An engraver's head slides across its gantry on two 12 mm rods, and this side piece, one per machine and 200 a year, holds the head's right-hand bushes and drive nut. From the lead screw's axis, the rods lie 34 mm above and below, with bushes of 21 mm barrel and 32 mm square flange outside (four M4 screws on a 32 mm circle) and the nut inside (10.2 mm spigot, M3 screws on a 16 mm circle); the head's spine, a slotted bar 20 mm deep, lies against the inner face with its slot 22 mm in front, a top plate rests 80 mm above, a recess in the bottom plate ends 50.5 mm below, and a fixed beam stands 22 mm behind. The nut pushes with up to 120 N and each bush with about 65 N.

A flat plate does the job, so it is milled from 10 mm 6061 and anodised. Its neighbours set most of the 48 x 130 mm outline:

- The front edge is flush with the spine, 32 mm ahead of the screw.
- The rear edge is level with the bush flanges at 16 mm, 6 mm clear of the beam.
- The top edge bears on the top plate.
- The lower edge ends with the lower flange at 50 mm, 0.5 mm short of the recess's floor, so the cheek seats at the top only.

The bush bores are 21 mm with a lead-in, and the M4 threads go right through. The nut's hole has 0.2 mm of play, so the nut can follow the screw.

Three M5 screws go into the spine's slot. Their holes are spot-faced 1 mm, which leaves 5 mm of a 14 mm screw for the slot nut. The lower two heads clear the bush flanges by under 2 mm.

CAD program (build123d, mm):

```python
"""Right cheek."""

import math
from build123d import *

PLATE = 10
EDGE = 0.5  # chamfer on plate edges and lead-in at seats
CLEAR = {3: 3.4, 4: 4.5, 5: 5.5, 6: 6.6}
SPOT_FACE = (9, 1)  # hidden by the head, it lets a stock M5 x 14 pass right through its slot nut
CELL = 20
BUSH_D = 21
FLANGE_PCD = 32
NUT_PCD = 16
NUT_SEAT_D = 10.4
X_RODS = [(0, -34), (0, 34)]
PLATE_BACK, PLATE_FRONT = 16, 32  # rear and front edges, from the rods
PROFILE_OFFSET = PLATE_FRONT - CELL / 2
CHEEK_BELOW, CHEEK_ABOVE, CHEEK_R = 50, 80, 3
CHEEK_HOLES = [(-PROFILE_OFFSET, z) for z in (-30, 30, 60)]


def square(side):
    return [(x * side / 2, y * side / 2) for x in (-1, 1) for y in (-1, 1)]


FLANGE_HOLES = square(FLANGE_PCD / math.sqrt(2))
NUT_HOLES = [(0, NUT_PCD / 2), (0, -NUT_PCD / 2), (NUT_PCD / 2, 0), (-NUT_PCD / 2, 0)]
DOWN = (Align.CENTER, Align.CENTER, Align.MAX)
FLIP = Rot(180, 0, 0)
Z = Vector(0, 0, 1)


def top(points, z=PLATE, of=Location()):
    """Places on an upper face."""
    return [of * Pos(x, y, z) for x, y in points]


def hole(places, d, depth=PLATE, lead_in=0):
    with Locations(places):
        Cylinder(d / 2, depth, align=DOWN, mode=Mode.SUBTRACT)
        if lead_in:
            Cone(d / 2, d / 2 + lead_in, lead_in, align=DOWN, mode=Mode.SUBTRACT)


def spot_faced(places):
    hole(places, CLEAR[5])
    hole(places, *SPOT_FACE)


def bush_seats(places):
    hole(places, BUSH_D, lead_in=EDGE)
    hole([p for seat in places for p in top(FLANGE_HOLES, 0, seat)], 4)


def nut_seat(place):
    hole([place], NUT_SEAT_D, lead_in=EDGE)
    hole(top(NUT_HOLES, 0, place), 3)


def rounded(corners):
    """An outline through corners (x, y, radius)."""
    with BuildSketch() as outline:
        Polygon([c[:2] for c in corners], align=None)
        for x, y, r in corners:
            if r:
                fillet(outline.vertices().sort_by_distance((x, y, 0))[0], r)
    return outline.sketch


def plate(corners, thick=PLATE):
    """A plate with its edges broken on both faces."""
    with BuildPart() as blank:
        extrude(rounded(corners), thick, dir=Z)
        faces = blank.faces().sort_by(Axis.Z)
        chamfer(faces[0].edges() + faces[-1].edges(), EDGE)
    return blank.part


def cheek():
    """About the X screw; x runs to the rear, z to the right."""
    return plate([(-PLATE_FRONT, -CHEEK_BELOW, 1), (PLATE_BACK, -CHEEK_BELOW, CHEEK_R), (PLATE_BACK, CHEEK_ABOVE, CHEEK_R), (-PLATE_FRONT, CHEEK_ABOVE, 1)])


with BuildPart() as side:
    add(cheek())
    spot_faced(top(CHEEK_HOLES))
    bush_seats(top(X_RODS))
    nut_seat(FLIP)

result = side.part
```
